Background: the landing gear of a spraying drone is built from 18 mm tubes. This fitting joins a leg to the skid under it. The datum is the point where the two axes cross at right angles.
- The skid runs through, and on through a second such fitting under the next leg. A 28 mm rubber foot is pushed over each of its ends. The skid has a 3.4 mm cross hole at the datum, square to both tubes, for an M3 x 30 bolt with a 4 mm high locking nut.
- The leg's end stands 12 mm above the datum and has no hole there.
- The lowest rung on the leg begins 116 mm above the datum.
- Load: up to 260 N down the leg in a 2 g landing, with side knocks on rough ground.
- The skid must be replaceable without damage to the leg.
- Mud, water, fertiliser and sun; 8,000 a year.

Two tubes meet at a corner that gets knocked, and thousands of fittings are needed, so it is moulded in glass-filled nylon. Three slides form the two bores.

The skid's barrel is 38 mm long and 23.5 mm across. Its bore is 18.1 mm in the middle and opens toward both ends for draft, so the tube is centred at the bolt. The bolt's seats are flat bosses 25 mm apart, which leaves 5 mm of a 30 mm bolt for the nut. With the bolts of both fittings out and one rubber foot pulled off, the skid slides free.

The leg has no hole, so it is bonded in a socket 24 mm deep. It lands on a floor about 3 mm thick above the skid, and the landing load goes down in compression, not through the glue.

A 2.4 mm gusset braces the socket fore and aft. The crotch is rounded 1.5 mm and the gusset's foot 0.6 mm, since glass-filled nylon cracks from sharp corners.

CAD program (build123d, mm):

```python
"""Skid tee."""

import math
from build123d import *

DRAFT, ROUND_DRAFT = 0.6, 1.5  # degrees, on flats and bores, and on short round bosses
M3_CLEAR = 3.4
ROOT_ROUND = 0.6
LEG_SEAT = 18.1
FITTING_D = 23.5
LEG_START = 12
BOLT_FLAT = 12.5  # seats of the cross bolt's head and nut, from the skid's axis
TEE_W, TEE_H, TEE_ROUND = 38, 36, 1.5
X_SIDE = Plane((0, 0, 0), (0, 1, 0), (1, 0, 0))  # sketches in y and z


def lean(depth, angle=DRAFT):
    return depth * math.tan(math.radians(angle))


def polygon(points, plane=Plane.XY, radius=0):
    with BuildSketch(plane) as sketch:
        Polygon(*points, align=None)
        if radius:
            fillet(sketch.vertices(), radius)
    return sketch.sketch


def circles(d, places=((0, 0),), plane=Plane.XY):
    with BuildSketch(plane) as sketch:
        with Locations(*places):
            Circle(d / 2)
    return sketch.sketch


def skid_tee_moulding():
    seat, outer, half = LEG_SEAT / 2, FITTING_D / 2, TEE_W / 2
    with BuildPart() as tee:
        revolve(polygon([(0, -half), (outer - 0.8, -half), (outer, 1 - half), (outer, half - 1), (outer - 0.8, half), (0, half)]), Axis.Y)
        revolve(polygon([(0, 0), (outer - 0.3, 0), (outer - 0.3, TEE_H - 4), (outer + 0.4, TEE_H - 3), (outer + 0.4, TEE_H), (0, TEE_H)], X_SIDE), Axis.Z)
        fillet(tee.edges(Select.NEW), TEE_ROUND)
        extrude(polygon([(2 - half, seat), (half - 2, seat), (half - 2, outer + 1), (seat + 1, TEE_H - 6), (-seat - 1, TEE_H - 6), (2 - half, outer + 1)], X_SIDE), 1.2, both=True)
        fillet(tee.edges(Select.NEW), ROOT_ROUND)
        extrude(circles(8, plane=X_SIDE), BOLT_FLAT, both=True, taper=ROUND_DRAFT)
        mouth = seat + lean(half)
        revolve(polygon([(0, -half), (mouth + 0.4, -half), (mouth, 0.6 - half), (seat, 0), (mouth, half - 0.6), (mouth + 0.4, half), (0, half)]), Axis.Y, mode=Mode.SUBTRACT)
        mouth = seat + lean(TEE_H - LEG_START)
        revolve(polygon([(0, LEG_START), (seat, LEG_START), (mouth, TEE_H - 0.6), (mouth + 0.4, TEE_H), (0, TEE_H)], X_SIDE), Axis.Z, mode=Mode.SUBTRACT)
    return tee.part


with BuildPart() as tee:
    add(skid_tee_moulding())
    extrude(circles(M3_CLEAR, plane=X_SIDE), BOLT_FLAT, both=True, mode=Mode.SUBTRACT)

result = tee.part
```
